Electric cylinders move several axes of a building machine, and seven identical brackets join their ends to steel plates: 1,400 brackets a year. The cylinder's eye is up to 21 mm wide, reaches 10 mm round its 10 mm pin, and swings a few degrees about it. The pin's axis lies 28 mm from the plate. The strongest cylinder gives 4,000 N, and in the worst place it pulls parallel to the plate, square to the pin. One bracket, on a 2,000 N cylinder that pulls the same way, is welded to the edge of an 11 mm plate, which backs only 9 mm of the foot's 30 mm width, at one side. The brackets work among mortar dust and splashes.

At 1,400 a year, the cheapest shape would be a channel that already exists as a bar, but the standard rolled one 30 mm wide has 33 mm flanges 7 mm thick, which leave only 16 mm for the eye. So a 30 mm slice of 40 x 30 mm S235 flat bar gets a slot 22 mm wide and 32 mm deep. That makes a channel with two cheeks and a foot, with no bending or joining. The channel is 30 mm wide with 4 mm cheeks, which leaves 22 mm for the 21 mm eye.

The worst pull bends both cheeks at their roots, 20 mm below the pin: 4,000 N x 20 mm = 80 N m. Two cheeks, 4 mm thick and 30 mm long in the direction of the pull, give 1,200 mm³, so the stress is 67 MPa. The pin presses on the holes with 4,000 / (2 x 4 x 10) = 50 MPa. Past the pin's axis the cheeks run on 12 mm, which leaves 7 mm beyond the hole.

The slice is welded on by its foot, which is 8 mm thick for the sake of the bracket on the plate's edge. There one cheek stands 17 mm clear of the plate, and its half of the pull twists the unbacked foot. If the foot were as thin as the cheeks, 1,000 N x 26 mm = 26 N m would give 3 x 26,000 / (30 x 4²) = 163 MPa in shear, and S235 yields at about 136 MPa. At 8 mm the arm is 24 mm, and the factor for so thick a strip is 3.6 instead of 3: 3.6 x 24,000 / (30 x 8²) = 45 MPa. The eye still clears the foot by 10 mm. Both holes are reamed in one pass, so the pin goes through without binding.

The model, in CadQuery:

```python
"""Clevis. A slotted slice of flat bar, about its pin"""

import cadquery as cq

PIN_D = 10
CLEVIS_W, CLEVIS_H, CLEVIS_T, CLEVIS_L, CLEVIS_EYE = 30, 40, 4, 30, 28
CLEVIS_FOOT = 8  # thicker than the cheeks, as one bracket's plate backs only 9 mm of its width


def clevis_section():
    x, inner, low, high = CLEVIS_W / 2, CLEVIS_W / 2 - CLEVIS_T, -CLEVIS_EYE, CLEVIS_H - CLEVIS_EYE
    return [(-x, low), (x, low), (x, high), (inner, high), (inner, low + CLEVIS_FOOT), (-inner, low + CLEVIS_FOOT), (-inner, high), (-x, high)]


pin_hole = cq.Workplane("YZ").circle(PIN_D / 2).extrude(CLEVIS_W / 2, both=True)

result = (
    cq.Workplane("XZ")
    .polyline(clevis_section())
    .close()
    .extrude(CLEVIS_L / 2, both=True)
    .cut(pin_hole)
)
```
